One of two upright plates that carry a breaker's spring mechanism; 500 a year of this hand. Datum: panel front (y) and floor (z).

Inner face at x −134; gears start outside at x −152. It holds, at (y, z):
- main shaft bearing, 55 × 13: (320, 915)
- cam drive bearing, 55 × 13: (200, 1002)
- latch axle, 16: (130, 1030)
- spring anchor, 16: (200, 1270)
- motor, 24 spigot: (200, 1092), M5 at y ±30, z −5 and +45 from there
- lever stop pin, 12: (255, 1016)

Behind it stands a 4.8 mm frame plate, front face at y 285.2, with a slot from z 1070 to 1110.6 and M6 holes at z 1030, 1150, 1280. In front, at y 100, a coil plate takes M6 at z 1062 and 1094. The chassis top is at z 880, and behind y 285 a deck's underside at z 980. The main shaft presses down with about 3 kN here.

The plate must hold a 13 mm bearing and take screws in its edges, so I use 12.7 mm S235, laser-cut to outline. The holes are drilled, reamed and tapped in a jig. Both bearing seats are bored in one set-up, because the distance between them sets how the cam meets its roller.

The 3 kN should not hang on three M6 screws. A 40 mm high tenon enters the frame's slot and rests on its lower edge: 3000 / (12.7 × 4.76) = 50 MPa. The screws, tapped 14 deep into the rear edge, only hold the plate back against the frame.

A leg reaches down round the main shaft's bearing and back to y 360 under the deck, 20 mm below it. It ends 1 mm above the chassis, so that the tenon alone carries the load.

The part in build123d (millimetres):

```python
"""Left cheek. y and z are the panel's; x = 0 is the outer face, which lies at x -146.7 in the panel."""

import math
from itertools import pairwise
from build123d import *

def grid(us, vs):
    return [(u, v) for u in us for v in vs]


def both(half, middle=0):
    return (middle - half, middle + half)


def around(centres, offsets):
    return [(u + du, v + dv) for u, v in centres for du, dv in offsets]


PLATE_5 = 4.76
PLATE_13 = 12.7
CLEAR = {3: 3.4, 4: 4.5, 5: 5.5, 6: 6.6, 8: 9, 10: 11, 12: 13.5}
PITCH = {4: 0.7, 5: 0.8, 6: 1, 8: 1.25, 10: 1.5, 12: 1.75}
CORE = {5: 4.2, 6: 5, 8: 6.8, 10: 8.5, 12: 10.2}
CENTRE = [(0, 0)]
LEFT = -1
CHASSIS_Z = (815, 880)
BACK_Y, DECK_Z = 290, 985
CHEEK_IN = 134
CHEEK_X = CHEEK_IN + PLATE_13 / 2
CHEEK_FRONT, CHEEK_SCREW_Z, TENON_Z = 100, (1030, 1150, 1280), (1070, 1110)
MAIN_SHAFT = (320, 915)
HOUSING_FIT = 0.02
BACKSTOP = (25, 52, 15)
MAIN_SEAT, MOTOR_SEAT = 55 - HOUSING_FIT, 24  # bearing 6006, and the gear head's spigot
BACKSTOP_SEAT = BACKSTOP[1] - HOUSING_FIT
LEVER_PIN_D = 12
CAM_SHAFT = (200, 1002)
ANCHOR = (200, 1270)
ANCHOR_D = 16
MODULE = 2
WHEEL_TEETH = 72
PINION_TEETH = 18
MOTOR = (CAM_SHAFT[0], CAM_SHAFT[1] + MODULE * (WHEEL_TEETH + PINION_TEETH) / 2)
MOTOR_SCREWS = grid(both(30), (-5, 45))
LATCH_AXLE = (130, 1030)
LATCH_JOURNAL = 16
COIL_Z = 1078
COIL_PLATE_SCREWS = grid(both(CHEEK_X), both(16, COIL_Z))
HAND_LEVER_STOP = (255, 1016)
AUX_AT = (266, 975)
AUX_SCREWS = grid([-8], (12, 88))
SWITCH_SCREWS = grid((8, 33), [-12])
CHARGE_SWITCH = (CAM_SHAFT[0] - 11, CAM_SHAFT[1] - 43.5)  # a switch on the right cheek only
PLANES = {"x": Plane.YZ, "y": Plane.XZ, "z": Plane.XY}
WAYS = {"x": Vector(1, 0, 0), "y": Vector(0, 1, 0), "z": Vector(0, 0, 1)}
CUT = Mode.SUBTRACT


def circles(d, spots=CENTRE):
    with BuildSketch(mode=Mode.PRIVATE) as sketch:
        with Locations(*spots):
            Circle(d / 2)
    return sketch.sketch


def joined(turns):
    """A face through corners (one point) and arcs (three points), with straight lines between them."""
    with BuildSketch(mode=Mode.PRIVATE) as sketch:
        with BuildLine():
            for this, following in pairwise([*turns, turns[0]]):
                if len(this) == 3:
                    ThreePointArc(*this)
                if (Vector(this[-1]) - Vector(following[0])).length > 1e-6:
                    Line(this[-1], following[0])
        make_face()
    return sketch.sketch


def outline(corners):
    """A polygon of corners (u, v) or (u, v, radius)."""
    turns = []
    for k, corner in enumerate(corners):
        here = Vector(corner[:2])
        if len(corner) == 2:
            turns.append([here])
            continue
        back, ahead = ((Vector(corners[i % len(corners)][:2]) - here).normalized() for i in (k - 1, k + 1))
        half = math.acos(back.dot(ahead)) / 2
        reach, crown = corner[2] / math.tan(half), corner[2] / math.sin(half) - corner[2]
        turns.append([here + back * reach, here + (back + ahead).normalized() * crown, here + ahead * reach])
    return joined(turns)


def prism(axis, start, end, sketch, mode=Mode.ADD):
    placed = Pos(WAYS[axis] * min(start, end)) * (PLANES[axis] * sketch)
    extrude(placed, amount=abs(end - start), dir=WAYS[axis], mode=mode)


def block(xs, ys, zs, mode=Mode.ADD):
    with Locations((sum(xs) / 2, sum(ys) / 2, sum(zs) / 2)):
        Box(*(abs(b - a) for a, b in (xs, ys, zs)), mode=mode)


def holes(axis, start, end, d, spots=CENTRE):
    prism(axis, start, end, circles(d, spots), CUT)


def tapped(axis, face, depth, d, spots=CENTRE):
    """A blind thread of this signed depth, with two pitches of core hole under it."""
    holes(axis, face, face + depth, d, spots)
    holes(axis, face, face + depth + math.copysign(2 * PITCH[d], depth), CORE[d], spots)


side = LEFT

back, under, bottom = BACK_Y - PLATE_5, DECK_Z - PLATE_5 - 20, CHASSIS_Z[1] + 1
with BuildPart() as part:
    prism("x", 0, PLATE_13, outline([(CHEEK_FRONT, 1005, 10), (270, bottom, 20), (360, bottom, 15), (360, under, 15), (back, under, 8),
                                     (back, 1300, 5), (170, 1300, 15), (CHEEK_FRONT, 1225, 15)]))
    block((0, PLATE_13), (back, BACK_Y), TENON_Z)
    for d, spot in ((MAIN_SEAT, MAIN_SHAFT), (LATCH_JOURNAL, LATCH_AXLE), (ANCHOR_D, ANCHOR)):
        holes("x", 0, PLATE_13, d, [spot])
    if side == LEFT:
        holes("x", 0, PLATE_13, MAIN_SEAT, [CAM_SHAFT])
        holes("x", 0, PLATE_13, MOTOR_SEAT, [MOTOR])
        holes("x", 0, PLATE_13, LEVER_PIN_D, [HAND_LEVER_STOP])
        holes("x", 0, PLATE_13, CLEAR[5], around([MOTOR], MOTOR_SCREWS))
    else:
        holes("x", 0, PLATE_13, BACKSTOP_SEAT, [CAM_SHAFT])
        holes("x", 0, PLATE_13, CLEAR[5], around([AUX_AT], AUX_SCREWS))
        holes("x", 0, PLATE_13, 5, around([CHARGE_SWITCH], SWITCH_SCREWS))
    tapped("y", back, -14, 6, grid([PLATE_13 / 2], CHEEK_SCREW_Z))
    tapped("y", CHEEK_FRONT, 12, 6, [(PLATE_13 / 2, z) for x, z in COIL_PLATE_SCREWS if x > 0])

result = part.part
```
